- A cross wall in a 100 mm square satellite body. One carries the battery and a transmitter, about 0.7 kg; the other carries a stack of boards. Both are to be the same part.
- Datum: the body's axis and the wall's rear face.
- Side walls lie at x = ±46, each with two M3 screws at y = ±28. Top and bottom plates lie at y = ±46, each with two M3 screws at x = ±18. All eight enter 4 mm from the rear face.
- A rail fills each corner beyond 41.5 mm from both middle planes.
- Board rods: M3 threads on a 70 mm square. Transmitter: M3 threads on a 54 mm square. Battery: M3 screws pass through at x = ±24, y = ±42.
- Cables up to 1.8 mm thick run past at x = ±43, over y = ±16, and at y = ±44.5, over x = ±10.
- Launch vibration, then vacuum.
- Four a year.

Eight screws enter the edges, so the edge sets the thickness. At 8 mm, an M3 thread on the middle plane has 2.5 mm of metal on each side. I mill the deck from 7075 plate, which holds small threads well.

The outline is 92 × 92 mm, to meet all four walls. The corners are cut back to 40.5 mm, which clears the rails' faces by 1 mm. Their inner corners have the cutter's 2.5 mm radius, which leaves 0.4 mm to the rails' square inner edges.

Cables pass in notches in the edges, so that they can be laid in from outside: 40 mm wide and 7 mm deep at the sides, 24 mm wide and 5 mm deep at top and bottom. Both widths stop short of the edge screws.

One pattern serves both places. It has threaded holes on the 70 and 54 mm squares and 3.4 mm clearance holes for the battery. The few unused holes cost less than a second part with its own setup.

The model, in FreeCAD:

```python
"""Deck. One carries the battery and the transmitter, the other the stack of boards."""

import FreeCAD as App
import Part
from FreeCAD import Vector

SMA = 6.35  # 1/4-36
PITCH = {2: 0.4, 2.5: 0.45, 3: 0.5, 4: 0.7, 5: 0.8, 6: 1, SMA: 0.706}
CLEAR = {2: 2.2, 2.5: 2.7, 3: 3.4, 4: 4.5, 5: 5.5}
BODY = 100
WEB, PLATE, DECK = 4, 4, 8
DECK_WIDTH, DECK_HEIGHT, DECK_NOTCH, MILL_CORNER = BODY - 2 * WEB, BODY - 2 * PLATE, 40.5, 2.5
WEB_SCREW, PLATE_SCREW, EDGE_THREAD = 28, 18, 8
SIDE_WAY, TOP_WAY = (39, 40), (41, 24)  # harness notches in the decks: from the axis, wide
ROD_SQUARE = 70
TRANSMITTER_SCREWS = 54
BATTERY_SCREWS = (48, 84)


def square(x, y=None):
    """The corners of a hole pattern."""
    return [(i * x / 2, j * (y or x) / 2) for i, j in ((1, 1), (-1, 1), (-1, -1), (1, -1))]


def tapped(point, way, d, depth):
    """A blind thread with its tap drill three pitches deeper."""
    thread = Part.makeCylinder(d / 2, depth, point, -way)
    drill = Part.makeCylinder((d - PITCH[d]) / 2, depth + 3 * PITCH[d], point, -way)
    return thread.fuse(drill).removeSplitter()


def hole(x, y, d):
    """A hole through the deck."""
    return Part.makeCylinder(d / 2, DECK, Vector(x, y, 0))


def notch(x, y, length, width):
    """A milled pocket through the deck, centred on x, y."""
    box = Part.makeBox(length, width, DECK, Vector(x - length / 2, y - width / 2, 0))
    return box.makeFillet(MILL_CORNER, [e for e in box.Edges if e.BoundBox.ZLength > DECK / 2])


def deck_outline(ways=False):
    """A bulkhead's edge: notched for the rails, and for the harness if that passes."""
    plate = Part.makeBox(DECK_WIDTH, DECK_HEIGHT, DECK, Vector(-DECK_WIDTH / 2, -DECK_HEIGHT / 2, 0))
    notches = [notch(x, y, 20, 20) for x, y in square(2 * DECK_NOTCH + 20)]
    for (radius, width), start in ((SIDE_WAY, 0), (TOP_WAY, 90)) if ways else ():
        for angle in (start, start + 180):
            notches.append(notch(radius + 10, 0, 20, width).rotated(Vector(0, 0, 0), Vector(0, 0, 1), angle))
    return plate.cut(notches)


def edge_screw_places():
    """The mouth of each edge screw, and the way it looks."""
    sides = [(Vector(way * DECK_WIDTH / 2, y, DECK / 2), Vector(way, 0, 0)) for way in (-1, 1) for y in (-WEB_SCREW, WEB_SCREW)]
    return sides + [(Vector(x, way * DECK_HEIGHT / 2, DECK / 2), Vector(0, way, 0)) for way in (-1, 1) for x in (-PLATE_SCREW, PLATE_SCREW)]


DECK_SCREWS = square(ROD_SQUARE) + square(TRANSMITTER_SCREWS)

deck = deck_outline(ways=True)
deck = deck.cut([tapped(point, way, 3, EDGE_THREAD) for point, way in edge_screw_places()])
deck = deck.cut([hole(x, y, 3) for x, y in DECK_SCREWS])
deck = deck.cut([hole(x, y, CLEAR[3]) for x, y in square(*BATTERY_SCREWS)])

result = deck.removeSplitter()
Part.show(result)
```
